This seal keeps rain out of the joint between the two halves of an outdoor control box, rated IP44 from −25 to 50 °C. It lies in a groove in the lower half, 2.2 mm wide and 2.5 mm deep. The groove's centreline is a rounded rectangle, 61.4 × 112.9 mm with 3.7 mm corner radii. A 1.2 mm wide tongue on the upper half comes down into the groove and stops 1.4 mm above its floor; posts elsewhere set that stop, so the seal carries no other load. Four screws, one near each corner, close the box. It must survive being opened for repair and closed again. We need 5,000 a year.

With 1.4 mm left under the tongue, a round cord of 1.8 mm is squeezed by 0.4 mm, or 22%. That is enough to seal without a heavy pull on four corner screws.

The squeezed rubber also needs somewhere to go. The cord's section is 2.5 mm² and the space under the tongue 2.2 × 1.4 = 3.1 mm², so it fills about 83% and never locks solid. At rest it has 0.2 mm on each side in the groove and drops in easily.

EPDM stands weather and stays elastic at −25 °C. I make it as a closed loop in the groove's own shape, so there is no glued joint to leak and no corner to stretch round. It is compression moulded between two plates that part at the middle of the cord.

CAD program (FreeCAD, mm):

```python
"""Gasket."""

from math import radians, sqrt, tan

import FreeCAD as App
import Part
from FreeCAD import Vector

WIDTH = 63
LENGTH = 114.5
CORNER = 4.5
HEIGHT = 42
SPLIT = 5
DRAFT = 2
FLARE = (HEIGHT - SPLIT) * tan(radians(DRAFT))
CORD = 1.8
SEAL_INSET = 2.1


def outline(inset=0.0):
    """The plan of the case at the joint with the base."""
    grow = FLARE - inset
    x, y, r = WIDTH / 2 + grow, LENGTH / 2 + grow, CORNER + grow
    # the middle of each corner arc lies this far in from both sides
    d = r * (1 - sqrt(0.5))
    curves = [
        Part.LineSegment(Vector(x, r - y, 0), Vector(x, y - r, 0)),
        Part.Arc(Vector(x, y - r, 0), Vector(x - d, y - d, 0), Vector(x - r, y, 0)),
        Part.LineSegment(Vector(x - r, y, 0), Vector(r - x, y, 0)),
        Part.Arc(Vector(r - x, y, 0), Vector(d - x, y - d, 0), Vector(-x, y - r, 0)),
        Part.LineSegment(Vector(-x, y - r, 0), Vector(-x, r - y, 0)),
        Part.Arc(Vector(-x, r - y, 0), Vector(d - x, d - y, 0), Vector(r - x, -y, 0)),
        Part.LineSegment(Vector(r - x, -y, 0), Vector(x - r, -y, 0)),
        Part.Arc(Vector(x - r, -y, 0), Vector(x - d, d - y, 0), Vector(x, r - y, 0)),
    ]
    return Part.Wire([curve.toShape() for curve in curves])


path = outline(SEAL_INSET)
start = path.Edges[0].Vertexes[0].Point
profile = Part.Wire(Part.makeCircle(CORD / 2, start, Vector(0, 1, 0)))
result = path.makePipeShell([profile], True, False, 1)
Part.show(result)
```
